Design the small gear on the motor shaft of a toy quadcopter's rotor drive. It must turn a 60-tooth nylon wheel with a reduction of 6.67.

Measured down from the motor's front face, the wheel's teeth lie between 2.4 and 4.4 mm, and the motor's plain 1 mm shaft ends at 4.5 mm. A 2.6 mm collar on the motor takes up the first 0.6 mm. The axes are 13.8 mm apart. The wheel has module 0.4, a 20° pressure angle and a profile shift of -0.45; its tip radius is 12.22 mm, its root radius 11.32 mm, and all backlash is already cut into it.

The motor gives 0.85 mN m at up to 41,000 rpm. It is fitted with the gear already on, down through a 5.2 mm hole. The mesh runs dry. Quantity: 400,000 a year.

A reduction of 6.67 from 60 teeth means 9 teeth here. Acetal runs dry against nylon with little wear, and moulding gives the teeth in one shot.

Nine teeth cut plainly would be badly undercut, so the profile is shifted by +0.45, which matches the wheel and keeps the 13.8 mm centres. The shift makes the tips sharp: at full height they would be under 0.1 mm wide. I cut the addendum to 0.75 of the module, which leaves about 0.26 mm and a tip diameter of 4.56 mm. That passes the 5.2 mm hole.

The gear is 3.4 mm long, from 1.1 to 4.5 mm below the motor's face. It covers the wheel's 2 mm face, stays 0.5 mm off the collar and gives a longer grip on the shaft. The 0.95 mm bore is a 0.05 mm press on the plain shaft, with a small lead-in at the end that goes on first.

The part in build123d (millimetres):

```python
"""Pinion about the motor shaft's axis: z = 0 at the shaft's free end, 4.5 mm below the motor's front face, with z rising toward the motor."""

import math
from build123d import *

MODULE = 0.4
PINION_TEETH = 9
SHIFT = 0.45
MOTOR_SHAFT_D = 1
PINION_L, PINION_BORE = 3.4, 0.95


def cone(d0, z0, d1, z1, mode=Mode.ADD):
    """A cone along z, d0 across at z0 and d1 at z1."""
    low, high = (d0, d1) if z0 < z1 else (d1, d0)
    with Locations((0, 0, (z0 + z1) / 2)):
        Cone(low / 2, high / 2, abs(z1 - z0), mode=mode)


def spur_outline(teeth, shift, addendum, backlash):
    """Involute teeth of 20 degrees, one of them on +x."""
    pressure, pitch_r = math.radians(20), MODULE * teeth / 2
    base, root, tip = pitch_r * math.cos(pressure), pitch_r + MODULE * (shift - 1.25), pitch_r + MODULE * (shift + addendum)
    involute = lambda angle: math.tan(angle) - angle
    at_base = (MODULE * (math.pi / 2 + 2 * shift * math.tan(pressure)) - backlash) / (2 * pitch_r) + involute(pressure)
    start, edges = max(base, root), []

    def flank(k, hand, r):
        angle = 2 * math.pi * k / teeth + hand * (at_base - involute(math.acos(min(base / r, 1))))
        return r * math.cos(angle), r * math.sin(angle)
    for k in range(teeth):
        for hand in (-1, 1):
            edges.append(Edge.make_three_point_arc(*(flank(k, hand, r) for r in (start, (start + tip) / 2, tip))))
            if root < base:
                edges.append(Edge.make_line(flank(k, hand, root), flank(k, hand, base)))
        edges += [Edge.make_line(flank(k, -1, tip), flank(k, 1, tip)), Edge.make_line(flank(k, 1, root), flank(k + 1, -1, root))]
    return Face(Wire(edges))


with BuildPart() as pinion:
    with BuildSketch():
        add(spur_outline(PINION_TEETH, SHIFT, 0.75, 0))
        Circle(PINION_BORE / 2, mode=Mode.SUBTRACT)
    extrude(amount=PINION_L)
    cone(PINION_BORE, PINION_L - 0.3, MOTOR_SHAFT_D + 0.2, PINION_L, Mode.SUBTRACT)

result = pinion.part
```
